A light ring turns on an axle through a toy aircraft, and this tube is one half of that axle's outside. It also carries one pole of the ring's lights, 0.24 A at 3.7 V.

Measure from the middle of the aircraft. The tube slides over a plastic core of 3.75 mm. An angle sensor on the core ends at 10.0 mm, and the tube keeps it from sliding off. A spring brush rubs on the tube at 16.8 mm. The body's bearing supports it from 23.3 to 26.3 mm. Its outer end is clamped in the ring's hub, where a stop lies at 64.1 mm.

Bearing and hub will be bored to suit you, but the bearing's seat in the body is only 6.25 mm across. The ring turns at 500 rpm. The worst load is 4 N across the axle at 80 mm. Quantity: 100,000 a year.

The tube has to conduct, rub against a brush and stay straight under a push, at little weight.

Drawn 6061-T6 aluminium tube, 4.5 mm outside with a 0.3 mm wall, does this and only has to be sawn to length. It is nickel plated, because bare aluminium grows an insulating oxide under the brush.

The bore is 3.9 mm and slides over the 3.75 mm core. The outside leaves 0.87 mm all round in the 6.25 mm seat for a bearing.

The load bends the tube most at the bearing's outer end: 4 N × 53.7 mm = 215 N mm. Its section modulus is 3.9 mm³, so the stress is 55 MPa even if the core carries nothing. That is far below the alloy's yield.

It runs from 10.2 to 64 mm and so is 53.8 mm long, with 0.2 mm to the sensor and 0.1 mm to the hub's stop.

CAD program (build123d, mm):

```python
"""Right axle tube. Its inner end, 10.2 mm from the middle of the aircraft, lies on z = 0, and z runs outward."""

from build123d import *

TUBE_D, TUBE_WALL, TUBE_END = 4.5, 0.3, 64
CASE_BACK = -7.9
SENSOR_SIZE = (11, 12, 2.1)
SENSOR_BACK = CASE_BACK - SENSOR_SIZE[2]
RIGHT_TUBE_START = 0.2 - SENSOR_BACK
start = RIGHT_TUBE_START

with BuildPart() as tube:
    with BuildSketch():
        Circle(TUBE_D / 2)
        Circle(TUBE_D / 2 - TUBE_WALL, mode=Mode.SUBTRACT)
    extrude(amount=TUBE_END - start)

result = tube.part
```
